On a separator's 20 mm steel lid, this piece carries a removable pressure vessel by its flange and anchors the studs that close it. About the vessel's axis, the tube is 270 mm across and passes through a 280 mm hole in the lid; its flange is 390 mm across, with twelve M16 studs on a 350 mm circle. At 10 bar the cover pulls with 57 kN, and a rubber hold-down ring adds up to 9 kN. The lid is welded and painted, slurry may splash, and 60 are made a year.

Each stud pulls with (57 + 9) / 12 = 5.5 kN. A ring welded on the lid takes the studs, so the lid itself needs no threads for them. It is 25 mm thick, about one and a half thread diameters.

It is S235 like the lid, cut from plate. The outside is 400 mm, 5 mm beyond the flange all round. The 296 mm hole clears the vessel by 13 mm and leaves 8 mm of the lid bare inside. Between thread and edge there remain 17 mm outward and 19 mm inward.

The twelve threads are drilled and tapped after welding, since weld heat would pull the circle out of true.

The model, in FreeCAD:

```python
"""Seat ring."""

import math

import FreeCAD as App
import Part
from FreeCAD import Vector

SEAT_HOLE = 296
SEAT_R = 195
SEAT_T = 25
STUD_R = 175
STUDS = 12

outside = 2 * SEAT_R + 10
inside = SEAT_HOLE
height = SEAT_T

ring = Part.makeCylinder(outside / 2, height).cut(
    Part.makeCylinder(inside / 2, height)
)

holes = []
for i in range(STUDS):
    angle = math.radians(i * 360 / STUDS)
    position = Vector(STUD_R * math.cos(angle), STUD_R * math.sin(angle), 0)
    holes.append(Part.makeCylinder(16 / 2, height, position))

result = ring.cut(holes)
Part.show(result)
```
